The shaft joins a drone motor's rotating bell to its propeller and runs in two small bearings. For cleaning, bell and shaft must lift out together after one screw is undone.

Heights are in mm above the motor's mounting face.

- Bearing bores are 5 mm. The lower bearing's underside is at 1, the upper one's top at 14.22, inside an 11 mm bore that ends at 15.
- An O-ring of 1 mm cord lies on the upper bearing, to be squeezed to 0.78 mm.
- The aluminium bell cap has a 5.5 mm bore from 16 to 19, chamfered 0.3 mm below, and must run square.
- The propeller, 7 mm high with a 5 mm bore, sits on the cap. A 6 mm high M5 lock nut holds it.
- An M3 x 6 screw with a 0.5 mm washer goes into the shaft's foot.
- Loads: 25 N upward; up to 1.6 N m from the nut while the bell is held.
- 8,000 a year.

A slim stepped shaft at 8,000 a year suits turning from bar on a sliding-head lathe; the run is too short to repay dies for cold heading. I use 42CrMo4, hardened, and grind only the working faces.

The journal is 4.99 mm, so it slides out of the bearings. A 9 mm collar from 15 to 16 does two jobs: its underside squeezes the O-ring to 0.78 mm, and its top face holds the cap square when the nut draws it down. The distance from collar to foot, 14 mm, sets that squeeze, so the foot is ground too.

Tightening the nut would turn a plain shaft in the cap. The seat above the collar therefore has a straight knurl, 5.58 mm over its crests, which bites into the 5.5 mm bore. I estimate that it holds about 3 N m against the nut's 1.6, to be tested.

The upper end is for M5 and stands 1 mm above the nut. The foot has an M3 thread 6.5 mm deep, and its washer passes the thrust to the lower bearing.

CAD program (OpenSCAD, mm):

```openscad
// Motor shaft. z as in the motor. The propeller's nut draws the collar tight under the cap.
// With the screw out of its foot, the bell lifts off.

$fn = 96;

M3_CORE = 2.5;
TUBE_H = 15;
BEARING_ID = 5;
RING_Z = 3.5;
RING_H = 12;
CAP_Z = RING_Z + RING_H;
CAP_UNDER = 0.5;
CAP_H = 3.5;
MOTOR_H = CAP_Z + CAP_H;
// the collar's ground face holds the cap square; the journal is g6 and slides in the bearings
SEAT_D = 5.5;
COLLAR_D = 9;
JOURNAL_D = BEARING_ID - 0.01;
KNURL_D = SEAT_D + 0.08;
SHAFT_TOP = 33;
SHAFT_FOOT = 1;  // the washer seats on the shaft and carries the thrust into the lower inner ring
SHAFT_TAP = 6.5;  // M3 in its foot
SHAFT_DRILL = 9;
LEAD_IN = 0.3;

function drill_point(d) = d / 2 / tan(59);

foot = SHAFT_FOOT;
under = CAP_Z + CAP_UNDER;
c = LEAD_IN;
journal = JOURNAL_D / 2;
seat = KNURL_D / 2;
core = M3_CORE / 2;

module shaft() {
    // A half section (radius, z), revolved about z.
    rotate_extrude()
        polygon([
            [0, foot + SHAFT_DRILL],
            [core, foot + SHAFT_DRILL - drill_point(M3_CORE)],
            [core, foot + SHAFT_TAP],
            [1.5, foot + SHAFT_TAP],
            [1.5, foot],
            [journal - c, foot],
            [journal, foot + c],
            [journal, TUBE_H],
            [COLLAR_D / 2, TUBE_H],
            [COLLAR_D / 2, under],
            [seat, under],
            [seat, MOTOR_H - 2 * c],
            [2.5, MOTOR_H - c],
            [2.5, SHAFT_TOP - 0.5],
            [2, SHAFT_TOP],
            [0, SHAFT_TOP]
        ]);
}

shaft();
```
